Between the two decks of a drone's centre frame, 54 mm apart, sits a circuit board that handles up to 240 A at 50 V. This part fences it in and carries the bay's lid. Measured from the centre and the lower deck's top, the board reaches 85 mm out. Leads with plugs of 15.5 × 8 mm come in at bearings of 30, 90, 150, 210, 270 and 330°, 27 mm up, from conduits that end 118 mm out. Six 2.9 mm tapping screws rise through the lower deck at 114 mm, on bearings of 0, 60, 120, 180, 240 and 300°, and stand 8.5 mm proud; they also hold the drone's lower shell. The upper deck rests on the part and has an opening 103 mm from centre to flats. Its lid takes four such screws from above, at x ±95 and y ±22 mm, which reach 7.5 mm down. A thousand are needed each year.

Because a fault at 240 A can start a fire, I choose flame-retardant ABS V0. It is injection moulded in one piece as a twelve-sided ring, 54 mm high with a 2.1 mm wall. One degree of draft makes it widest at the floor. Its top rim lies just outside the upper deck's opening, so the deck covers it.

Six doors, 26 mm wide at the floor and 47 mm high, let the plugs through. A 7 mm band above them keeps the ring closed.

The lower screws stand outside the wall, so they get small feet there, each tied to it by a 2.4 mm rib. The lid's screws lie inside; their bosses hang from 2.5 mm ledges at the rim. All ten bosses are 10 mm deep, longer than the screws' reach, with pilot holes of about 2.3 mm in which the screws cut their own threads.

The part in CadQuery (millimetres):

```python
"""Bay wall."""

import math
import cadquery as cq

ARMS = (30, 90, 150, 210, 270, 330)     # bearing of each arm
DRAFT = 1
TAPPING_PILOT = 2.3
TOWER_R = 114
DECK = 27                               # the plates' inner faces lie this far from the arm axes
PLATE_CORNER = 6
BAY, BAY_WALL = [(105, 28), (77, 77), (28, 105)], 2.1
BAY_DOOR, BAY_DOOR_TOP = 26, 20
COVER_SCREWS = [(x, y) for x in (-95, 95) for y in (-22, 22)]
BOSS_D, BOSS_H = 7, 10


def sin(angle):
    return math.sin(math.radians(angle))


def cos(angle):
    return math.cos(math.radians(angle))


def tan(angle):
    return math.tan(math.radians(angle))


def polar(bearing, r, across=0):
    """The plan point at r along a bearing and across it."""
    return r * cos(bearing) - across * sin(bearing), r * sin(bearing) + across * cos(bearing)


def fourfold(quarter):
    """The closed outline that has these corners in its first quarter."""
    half = [*quarter, *((-x, y) for x, y in reversed(quarter))]
    return [*half, *((-x, -y) for x, y in half)]


def inset(corners, by):
    """The corners of an anticlockwise outline with each side moved inward."""
    moved = []
    for before, here, after in zip(corners[-1:] + corners, corners, corners[1:] + corners[:1]):
        a = (cq.Vector(here) - cq.Vector(before)).normalized()
        b = (cq.Vector(after) - cq.Vector(here)).normalized()
        shift = cq.Vector(-a.y - b.y, a.x + b.x) * (by / (1 + a.dot(b)))
        moved.append((here[0] + shift.x, here[1] + shift.y))
    return moved


def rounded(corners, radius):
    """A polygon with round corners."""
    return cq.Sketch().polygon([*corners, corners[0]]).vertices().fillet(radius)


def tapered(corners, radius, levels):
    """A solid through the outline at each of the levels (height, inset)."""
    outlines = [
        rounded(inset(corners, by), radius).moved(cq.Location(cq.Vector(0, 0, z)))
        for z, by in levels
    ]
    return cq.Workplane().placeSketch(*outlines).loft(ruled=True)


def cones(points, z, bottom_radius, top_radius):
    """Upright cones of a boss's height that stand at the plan points."""
    cone = cq.Solid.makeCone(bottom_radius, top_radius, BOSS_H, cq.Vector(0, 0, z))
    return cq.Workplane().pushPoints(points).eachpoint(lambda loc: cone.moved(loc))


TOWERS = [polar(a - ARMS[0], TOWER_R) for a in ARMS]


def bay_room(wall):
    """The bay's outside, or so far inside it; z from the bottom plate."""
    lean = 2 * DECK * tan(DRAFT)
    return tapered(fourfold(BAY), PLATE_CORNER, [(0, wall - lean - 1), (2 * DECK, wall - 1)])


def bay_doors(grow=0.0):
    """The openings in the bay's wall for the arms' leads."""
    return (
        cq.Workplane()
        .polarArray(BAY[0][0] - 4, ARMS[0], 360, len(ARMS))
        .rect(36, BAY_DOOR + 2 * grow)
        .extrude(DECK + BAY_DOOR_TOP + grow, taper=3)
    )


foot = tapered(
    fourfold([(BOSS_D / 2 - 0.2, BOSS_D / 2 - 0.2)]), 1.5, [(0, 0), (BOSS_H, BOSS_H * tan(DRAFT))]
).val()
feet = (
    cq.Workplane()
    .polarArray(TOWER_R, 0, 360, len(TOWERS))
    .eachpoint(lambda loc: foot.moved(loc))
)
ribs = (
    cq.Workplane()
    .polarArray(TOWER_R - 10 / 2, 0, 360, len(TOWERS))
    .rect(10, 2.4)
    .extrude(BOSS_H - 1, taper=DRAFT)
)
# ledges for the cover
ledges = (
    cq.Workplane(origin=(0, 0, 2 * DECK - 2.5))
    .pushPoints([(x + math.copysign(5, x), y) for x, y in COVER_SCREWS])
    .box(10, BOSS_D - 1, 2.5, centered=(True, True, False))
)
boss_z = 2 * DECK - BOSS_H

wall = (
    bay_room(0)
    .union(feet)
    .union(ribs)
    .cut(bay_room(BAY_WALL))
    .union(ledges)
    .union(cones(COVER_SCREWS, boss_z, BOSS_D / 2 - 0.2, BOSS_D / 2))
    .cut(cones(COVER_SCREWS, boss_z, TAPPING_PILOT / 2 + 0.05, TAPPING_PILOT / 2 - 0.06))
    .cut(cones(TOWERS, 0, TAPPING_PILOT / 2 - 0.06, TAPPING_PILOT / 2 + 0.05))
    .cut(bay_doors())
)

result = wall
```
